- A washer's arm passes through an opening in the cover. This part rides on the arm behind that opening and keeps spray out of the mechanism during washing.
- Datum: the middle of the arm's underside. The arm is 58 mm wide and 12 mm high.
- Behind the opening the arm has an upright plate, 58 mm wide and 44 mm high, whose front face can carry the part. Four flush screw heads, 6.7 mm across, lie in it 10 mm left and right, 18 and 38 mm up.
- In the washing position the opening is about 81 mm wide up to 23 mm, then 64 mm wide up to 44 mm. It must be closed from 6 mm below the datum upwards. Under the arm, about 19 mm in front of the cover, a block as wide as the arm fills those 6 mm.
- The cover's inner wall stays 4.5 mm in front of the upright plate.
- The part is fitted from above, with the arm in place. Its weight rests on fine needles.
- Buffer spray, 70% ethanol.
- 500 a year.

Nothing pushes on this part but spray and a cloth, and its weight ends up on the needles. A flat 1 mm aluminium sheet does the job at about 10 g. It is laser-cut, with no bends, and anodised against the salt buffer.

It is 88 mm wide, so it laps the opening by about 3.5 mm at each side. It reaches from 6 mm below the arm's underside to 48 mm above it, 4 mm past the opening's top.

The notch for the arm is 59 mm wide, which leaves 0.5 mm at either side and above. It is open at the bottom, so the sheet can be lowered over the arm after the arm is in place. That leaves 59 x 6 mm open under the arm, where the arm's block in front keeps off straight spray.

Three 2.9 mm holes take M2.5 screws into the upright plate. They lie beside the four flush screw heads, which the sheet covers. With low button heads the whole stands about 2.4 mm proud, inside the 4.5 mm to the cover.

CAD program (FreeCAD, mm):

```python
"""Shutter, drawn lying flat: x runs to the right, y up and z to the front, from the upright plate's face.

The brief's datum, the middle of the arm's underside, lies at x = 0, y = 32 (ARM_Z).
"""

import FreeCAD as App
import Part
from FreeCAD import Vector

BOTH = (-1, 1)


def square(pitch, x=0, y=0):
    return [(x + i * pitch / 2, y + j * pitch / 2) for i in BOTH for j in BOTH]


def rounded_plate(width, height, radius, thickness, y):
    """Plate centred on (0, y), with its upright edges rounded."""
    plate = Part.makeBox(width, height, thickness, Vector(-width / 2, y - height / 2, 0))
    upright = [e for e in plate.Edges if e.BoundBox.ZLength > thickness / 2]
    return plate.makeFillet(radius, upright)


TOWER_X = 102
BLOCK_HOLES = square(20)
HEAD = Vector(TOWER_X, 69, 124)
HEAD_H = 26
HOLDER_T = 6
ARM_Z = HEAD_H + HOLDER_T
ARM_T = 12
ARM_W = 58
SHUTTER_W, SHUTTER_Z, SHUTTER_T = 88, (HEAD_H, 80), 1
LIFT = Vector(TOWER_X, 192, 184)
ARM_SCREWS = [(x, LIFT.z - HEAD.z + z) for x, z in BLOCK_HOLES]
SHUTTER_SCREWS = [(x, ARM_SCREWS[i][1]) for x, i in ((-25, 0), (-25, 1), (17, 0))]

shutter = rounded_plate(SHUTTER_W, SHUTTER_Z[1] - SHUTTER_Z[0], 3, SHUTTER_T, sum(SHUTTER_Z) / 2)
shutter = shutter.cut(rounded_plate(ARM_W + 1, 2 * ARM_T + 1, 0.5, SHUTTER_T, ARM_Z))
for x, y in SHUTTER_SCREWS:
    shutter = shutter.cut(Part.makeCylinder(1.45, SHUTTER_T, Vector(x, y, 0)))

result = shutter
Part.show(result)
```
